A mapping sensor must stand still above a patrol robot's turning head, so a column rises to it through the head's bearing and a slip ring with a 25.3 bore. Heights are from the floor: the lower socket, 25.1 across, holds the column from 1,139 to 1,173, and the sensor's seat has a like socket from 1,496 to 1,521, with a screw head and a 17 mm washer hanging into the column's top. Cone-point M5 screws at 1,150 and 1,508, both from the front, must fix the sensor's heading, and its 6 mm lead comes up inside and leaves to the rear below the seat. Someone may push the sensor with 200 N at 1,564; 100 a year.

The slip ring and the sockets leave 25 mm for the outside, and drawn aluminium tube comes in that size, so the post is a sawn length of 382 with three drilled holes.

A 3 mm wall leaves a 19 bore, which clears the 17 mm washer and the lead. The push bends the tube hardest where it leaves the lower socket: 200 x 391 = 78 N m on 1,022 mm³ is 77 MPa, about a third of what 6061-T6 bears.

Two 3.3 holes in the front wall, 11 from the foot and 13 from the top, catch the screws' cone points. They are drilled in one jig, because their line sets the sensor's heading. A 12 mm hole in the rear wall, at 1,478, lets the lead out just under the seat, where the push bends the tube far less.

The model, in build123d:

```python
"""Lidar post. A cone point seats in a hole at each end, which gives the lidar its heading.

The solid's foot lies on z = 0, which is 1139 above the floor; y points forward."""

import math
from build123d import *

CUT = Mode.SUBTRACT
LIDAR_H = 72
HEIGHT = 1600
HEAD_PLATE_Z = 1170
LIDAR_POST_D, LIDAR_POST_WALL, LIDAR_POST_ZS, POST_ENTRY_Z, POST_ENTRY_D, DIMPLE_D = 25, 3, (1139, 1521), 1478, 12, 3.3
Y = Vector(0, 1, 0)
Z = Vector(0, 0, 1)
UP = (Align.CENTER, Align.CENTER, Align.MIN)


def frame(origin, z_dir=Z, x_dir=None):
    return Location(Plane(origin, x_dir=x_dir, z_dir=z_dir))


def chamfered(corners):
    """The points of a turned piece's half section; a third number is that corner's chamfer."""
    points = []
    for before, corner, after in zip(corners[-1:] + corners, corners, corners[1:] + corners[:1]):
        for other in (before, after) if len(corner) > 2 else (corner,):
            share = corner[2] / math.dist(other[:2], corner[:2]) if len(corner) > 2 else 0
            points.append(tuple(corner[k] + (other[k] - corner[k]) * share for k in (0, 1)))
    return points


def section(corners):
    """A half section through (r, z), to revolve about z."""
    return Plane.XZ * Face(Wire.make_polygon(chamfered(corners)))


def ring_section(bore, outside, height):
    return [(bore / 2, 0), (outside / 2, 0), (outside / 2, height), (bore / 2, height)]


SOCKET_SCREW_Z = -20
POST_SCREW_ZS = [z + SOCKET_SCREW_Z for z in (HEAD_PLATE_Z, HEIGHT - LIDAR_H)]


def set_screw_hole(d, z):
    return Solid.make_cylinder(d / 2, 22, Plane((0, 0, z), z_dir=Y))


foot, top = LIDAR_POST_ZS
with BuildPart() as post:
    revolve(section(ring_section(LIDAR_POST_D - 2 * LIDAR_POST_WALL, LIDAR_POST_D, top - foot)))
    add([set_screw_hole(DIMPLE_D, z - foot) for z in POST_SCREW_ZS], mode=CUT)
    with Locations(frame((0, 0, POST_ENTRY_Z - foot), -Y)):
        Cylinder(POST_ENTRY_D / 2, LIDAR_POST_D, align=UP, mode=CUT)

result = post.part
```
